- The axle on which a mannequin's pelvis rocks 12° each way, carried by a post.
- Datum: midway between two upright steel plates, 8 mm thick with inner faces 40 mm apart. Each has a reamed 20 mm hole.
- Between the plates sit two 6004 bearings (20 mm bore), centred 11 mm either side of the datum, with rings and shims that fill the gap. The plates must be drawn together onto this stack.
- A loose cap, 4 mm thick with an 8.4 mm hole, covers the front plate's hole.
- Worst load: both legs kicked at their drives' peaks, 72 N m tipping the pelvis fore and aft across the pin.
- It is fitted from behind and must come out again for service. Ten a year.

A headed pin with one screw lets a single hand tool clamp the whole stack; to release it takes a second tool, on the head. It is turned from C45 and blackened.

The head has two milled flats, 22 mm across, for a spanner. The screw is set with medium threadlocker: with a plain round head the pin could turn with it in its sliding fit at service, and the screw wouldn't come out. At the flats the head still reaches 1 mm past the edge of the plate's 20 mm hole.

The shank is 19.98 mm across, so it slides through plates and bearings by hand. A head 25 mm across and 2 mm thick stops against the rear plate. In front the shank ends 1 mm inside the plate's face: the cap then bears on the plate and not on the pin, so the M8 screw really pulls the plates together. The thread is 17 mm deep, and a 1 mm chamfer leads the pin in.

The tipping load puts 72,000 / 48 = 1,500 N on each plate. At the bearing's middle, 13 mm further in, that is 19,500 N mm, about 25 MPa. The diameter comes from the bearings, not from strength.

The model, in FreeCAD:

```python
"""Pivot pin."""

import math
import FreeCAD as App
import Part
from FreeCAD import Vector

Y = Vector(0, 1, 0)
PITCH = {3: 0.5, 4: 0.7, 5: 0.8, 6: 1, 8: 1.25, 10: 1.5}


def tapped(place, normal, m, grip, length):
    """Tapped hole, blind, with the core drilled on past the thread."""
    pitch = PITCH[m]
    depth = math.ceil(length - grip + 1.5 * pitch)
    thread = Part.makeCylinder(m / 2, depth, place, normal * -1)
    core = Part.makeCylinder((m - pitch) / 2, depth + math.ceil(2 * pitch), place, normal * -1)
    return thread.fuse(core)


BEARINGS = {"625": (5, 16, 5), "686": (6, 13, 5), "688": (8, 16, 5), "6004": (20, 42, 12), "2005": (20, 31, 5), "3005": (30, 41, 5)}
POST = 40
CLEVIS_T = 8
PIN_D = BEARINGS["6004"][0]
CAP_T = 4
HEAD_FLATS = 22  # a spanner holds the pin here while its threadlocked screw is undone
PIN_BOLT = (Vector(0, 1 - POST / 2 - CLEVIS_T, 0), Y * -1, 8, 1 + CAP_T, 20)  # place, normal, m, grip, length

end = POST / 2 + CLEVIS_T
pin = Part.makeCylinder(PIN_D / 2 - 0.01, 2 * end - 1, Vector(0, 1 - end, 0), Y)
pin = pin.fuse(Part.makeCylinder(PIN_D / 2 + 2.5, 2, Vector(0, end, 0), Y)).removeSplitter()
pin = pin.makeChamfer(1, [e for e in pin.Edges if abs(e.CenterOfMass.y - (1 - end)) < 0.01])
pin = pin.cut(tapped(*PIN_BOLT))
for k in (1, -1):  # the flats pass clear of the shank
    z = k * (HEAD_FLATS + PIN_D) / 2
    pin = pin.cut(Part.makeBox(2 * PIN_D, 4, PIN_D, Vector(-PIN_D, end - 1, z - PIN_D / 2)))

result = pin.removeSplitter()
Part.show(result)
```
